- Purpose: guide a coil spring under a robot's suspension arm and stop the arm at 2° below level.
- Datum: the top face of the 3 mm base plate, on the post's axis. The plate has a 6.6 mm hole there.
- Spring: 20.4 mm inside, standing on the plate, 27.5 mm long when the arm is level.
- Arm: 3 mm steel, underside 27.5 mm up, with a 13 mm hole on the axis. It swings ±2° about a line 98.4 mm behind and 13.75 mm up.
- Above the arm, a cap with an 18 mm hub guides a second spring. The hub ends 34.2 mm up and must be held firmly there.
- An M6 x 70 bolt, threaded up to its head (ISO 4017), comes from below and holds plate, post and cap together.
- The fitter must be able to load the springs with the post already fast.
- Quantity: 200 a year.

Two diameters do the two jobs. The lower 18 mm guides the spring with 1.2 mm of room all round, and its shoulder is the stop. The shoulder's far edge, inside a 0.5 mm chamfer, lies 106.9 mm from the pivot line, where 2° is 3.7 mm of movement. The shoulder therefore stands 23.8 mm up.

A 10 mm neck goes on through the arm to 34.2 mm, where the cap's hub rests on it. The arm's hole shifts about 0.6 mm fore and aft as it swings, and the neck leaves 1.5 mm.

The first 12 mm of the bore are tapped M6, so the bolt clamps post to plate before any spring is fitted. The rest is bored 6.6 mm, clear of the thread.

Aluminium bar is turned, drilled and parted, and the foot is faced and tapped in a second set-up.

The model, in build123d:

```python
"""Spring post."""

import math
from functools import cache
from build123d import *

INCH = 25.4
PLATE = 3
CLEAR = {3: 3.4, 4: 4.5, 5: 5.5, 6: 6.6, 8: 9}  # ISO 273 clearance holes
LEAD_IN = 0.5
BASE_Z = 110.5
ARM_Z = 141
BASE_TOP = BASE_Z + PLATE
PIVOT_Y = 9.5
SWING = 2  # suspension travel each way
SPRING_Y = -3.5 * INCH
LOWER_SPRING_L = ARM_Z - BASE_TOP
GUIDE_D = 18
GUIDE_THREAD = 12
NECK_D = 10
STOP_RUN = (PIVOT_Y - SPRING_Y + GUIDE_D / 2 - LEAD_IN) * math.tan(math.radians(SWING))
GUIDE_L = LOWER_SPRING_L - STOP_RUN
NECK_L = PLATE + 2 * STOP_RUN
UP = (Align.CENTER, Align.CENTER, Align.MIN)


def rims(part, d, *levels):
    """The round edges of diameter d at these heights."""
    return [e for e in part.edges().filter_by(GeomType.CIRCLE) if abs(2 * e.radius - d) < 1e-3 and any(abs(e.arc_center.Z - z) < 1e-3 for z in levels)]


@cache
def make_spring_post():
    """Guides the lower spring; its shoulder ends the arm's travel. Its foot is tapped, so that post and bolt stand fast on the base before the springs go on."""
    with BuildPart() as post:
        Cylinder(GUIDE_D / 2, GUIDE_L, align=UP)
        Cylinder(NECK_D / 2, GUIDE_L + NECK_L, align=UP)
        chamfer(rims(post, GUIDE_D, GUIDE_L) + rims(post, NECK_D, GUIDE_L + NECK_L), LEAD_IN)
        Hole(3)  # M6
        with Locations((0, 0, GUIDE_L + NECK_L)):
            Hole(CLEAR[6] / 2, GUIDE_L + NECK_L - GUIDE_THREAD)
    return post.part


result = make_spring_post()
```
